We need 1500 covers a year for the backs of robot wrist joints, where they protect a live 48 V circuit board from dust and washing water and come off for service. Heights run along the joint's axis from its crossing with the neck's axis. The housing is 84 mm across, and its rim plane crosses the axis at 33.5 mm, rising 0.35 mm per mm toward the neck; a 2 mm foam ring on it must be squeezed to 1.35 mm. Three M3 threaded posts end at 53.7 mm on a 68 mm circle, at 60°, 180° and 300° from the neck, and plugs and a cable tie within 28.5 mm of the axis reach up to 56.9 mm. Nobody should catch a sleeve on a screw head.

The cover must insulate, resist flame and press evenly on a soft ring. I mould it in PC-ABS V0 with 2 mm walls. The flat top is at 60 mm, which leaves 1.1 mm over the cable tie.

The rim is cut parallel to the housing's, 1.35 mm away. The posts fix this gap, so tightening cannot crush the foam further.

Each screw sits in a well 4.3 mm deep. With a 0.5 mm sealing washer under it, a 3 mm cap head ends 0.8 mm below the top. The well's floor has a 4.46 mm hole for a pressed steel sleeve, so the screw clamps metal and not plastic that would creep.

The well bosses run into the side wall, which avoids thin steel between them in the mould. It leaves about 4.2 mm of plastic outside each well, twice the wall, so the side may show sink marks there; they lie well above the rim and don't touch the seal. Side walls have about 0.7° of draft and the wells 1°. The outer top edge is rounded to 2.5 mm.

The part in CadQuery (millimetres):

```python
"""Wrist cap."""

from math import radians, tan
import cadquery as cq

FIT = 0.02
POSTS = (60, 180, 300)
CAP_DRAFT = 1
GASKET_GAP = 1.35
CAP_SLEEVE = 4.5
WELL = 3.4
WELL_DEPTH = 4.3

radius, rim, slope, top = 42, 33.5, 0.35, 60
cap_edge, cap_wall, cap_circle = 2.5, 2, 34
boss_at = top - WELL_DEPTH - cap_wall


def turned(corners):
    return cq.Workplane("XZ").polyline(corners).close().revolve(360, (0, 0), (0, 1))


def cap_dome(inset=0, below=0):
    """The cap's outside, or with an inset its inside, carried on below the rim."""
    low = rim - slope * radius
    narrowing = tan(radians(CAP_DRAFT / 1.5))
    dome = turned([(0, low - below), (radius - inset + below * narrowing, low - below),
                   (radius - inset - (top - inset - low) * narrowing, top - inset), (0, top - inset)])
    return dome.faces(">Z").edges().fillet(max(cap_edge - inset, 1))


def cap_wells():
    """The wells, and the holes for the sleeves."""
    lean, clear = tan(radians(CAP_DRAFT)) * WELL_DEPTH, CAP_SLEEVE / 2 - FIT
    well = turned([(0, 1), (WELL, 1), (WELL, 0), (WELL - lean, -WELL_DEPTH), (clear, -WELL_DEPTH),
                   (clear, boss_at - top), (0, boss_at - top)]).translate((cap_circle, 0, top))
    return [well.rotate((0, 0, 0), (0, 0, 1), a) for a in POSTS]


def cap_hollow(below=5):
    width = 2 * WELL + 1.6 * cap_wall
    boss = (
        cq.Workplane("XY", origin=(0, 0, boss_at))
        .center(cap_circle + 10, 0)
        .slot2D(20 + width, width)
        .extrude(top - boss_at, taper=-CAP_DRAFT)
    )
    hollow = cap_dome(cap_wall, below)
    for a in POSTS:
        hollow = hollow.cut(boss.rotate((0, 0, 0), (0, 0, 1), a))
    return hollow


rim_plane = cq.Plane(origin=(0, 0, rim), xDir=(1, 0, slope), normal=(-slope, 0, 1))
above_rim = cq.Workplane(rim_plane).workplane(offset=GASKET_GAP).rect(200, 200).extrude(100)

result = cap_dome(below=2).intersect(above_rim).cut(cap_hollow())
for well in cap_wells():
    result = result.cut(well)
```
